Four posts hold the upper deck of a service robot over its middle deck, and the whole torso stands on them. Please design the post.

Measure from the top face of the middle deck, which is 2 mm sheet with a 6.6 mm hole. Right under that hole stands a lower post of 16 mm diameter with an M6 thread 15 deep; the new post must clamp the deck onto it. The upper deck's underside is at 136 mm. It is 3 mm sheet, held by an M6 x 12 button-head screw from above.

When a visitor pushes the screen, a post sees about 220 N along its length, pull or push, and 25 N across its top. It is fitted from above, with computers and wiring close by. Indoor use, 4,000 a year.

This is a plain turned piece from 16 mm bright 6061-T6 bar, the same diameter as the post below, so the deck is clamped between equal faces.

- The body is 136 long. An M6 stud of 12 mm stands out below: 2 mm pass the deck and 10 enter the lower post. Its first 2 mm are undercut to 4.6, so the shoulder seats flat.
- The top is tapped M6, 15 deep. The screw uses 9 of it.
- A 5 mm cross hole at mid-length takes a tommy bar, since a round post gives a spanner no hold.

Taken as a cantilever, 25 N x 136 mm gives 3.4 N m at the foot. On the full section that is 8.5 MPa. At the cross hole, with half the moment and a section modulus of 189 mm³, it is 9 MPa. The ring-shaped foot has a core radius of 2.2 mm, so it stays closed all round if the stud clamps with more than 3.4 N m / 2.2 mm + 220 N = 1.8 kN. That is about 110 MPa of tension in the undercut. With a friction of 0.2 on thread and foot, this clamp takes 3.4 N m, and the twist brings the undercut to about 170 MPa, which 6061-T6 bears, as it yields at 240. At 5 N m the stud would yield, and a hand on a tommy bar easily reaches that. So tighten the post to 3.5 N m, which is 35 N at 100 mm from its axis.

CAD program (build123d, mm):

```python
"""Upper post."""

import math
from build123d import *

WALL = 3  # the robot's plastic shells, which lie on both decks
LEDGE_Z = 188
PLATEAU_Z = 327
DECK_T, UPPER_T = 2, 3
DECK_Z, UPPER_Z = LEDGE_Z - WALL - DECK_T, PLATEAU_Z - WALL - UPPER_T
POST_D = 16


def outline(corners):
    """A face inside corners (u, v) or (u, v, radius)."""
    ends, arcs = [], []
    for k, corner in enumerate(corners):
        here, radius = Vector(corner[:2]), corner[2] if len(corner) > 2 else 0
        a, b = ((Vector(corners[j % len(corners)][:2]) - here).normalized() for j in (k - 1, k + 1))
        half = math.radians(a.get_angle(b)) / 2
        ends.append((here + a * radius / math.tan(half), here + b * radius / math.tan(half)))
        if radius:
            arcs.append(Edge.make_three_point_arc(ends[-1][0], here + (a + b).normalized() * radius * (1 / math.sin(half) - 1), ends[-1][1]))
    lines = [Edge.make_line(p[1], q[0]) for p, q in zip(ends, ends[1:] + ends[:1]) if (p[1] - q[0]).length > 1e-6]
    return Face(Wire(lines + arcs))


def cone(d0, start, d1, end, u=0, v=0, plane=Plane.XY):
    low, high = sorted(((start, d0), (end, d1)))
    base = Plane(plane.from_local_coords((u, v, low[0])), plane.x_dir, plane.z_dir)
    return Solid.make_cylinder(d0 / 2, high[0] - low[0], base) if d0 == d1 else Solid.make_cone(low[1] / 2, high[1] / 2, high[0] - low[0], base)


def rod(d, start, end, u=0, v=0, plane=Plane.XY):
    return cone(d, start, d, end, u, v, plane)


def turned(profile):
    """A half section of corners (diameter, z) or (diameter, z, radius), ready to be revolved about Z."""
    return Plane.XZ.location * outline([(d / 2, *rest) for d, *rest in profile])


def chamfered(d, start, end, edge=0.5):
    """The outside of a plain round, from start to end, as (diameter, z)."""
    return [(d - 2 * edge, start), (d, start + edge), (d, end - edge), (d - 2 * edge, end)]


UPPER_POST_L = UPPER_Z - DECK_Z - DECK_T
POST_THREAD = 15
STUD_L = 12
UPPER_POST = [(4.6, -STUD_L), (6, -STUD_L + 0.7), (6, -2), (4.6, -2), (4.6, 0)] + chamfered(POST_D, 0, UPPER_POST_L)


def tapped_end(d, pitch, depth, face, way, u=0, v=0):
    """A blind tapped hole from a face, with the drill's deeper bore."""
    return [rod(d, face, face + way * depth, u, v), rod(round(d - pitch, 1), face, face + way * (depth + 3 * pitch), u, v)]


with BuildPart() as part:
    revolve(turned([(0, -STUD_L), *UPPER_POST, (0, UPPER_POST_L)]), Axis.Z)
    add(tapped_end(6, 1, POST_THREAD, UPPER_POST_L, -1), mode=Mode.SUBTRACT)
    add(rod(5, -POST_D, POST_D, 0, UPPER_POST_L / 2, Plane.YZ), mode=Mode.SUBTRACT)  # for a tommy bar

result = part.part
```
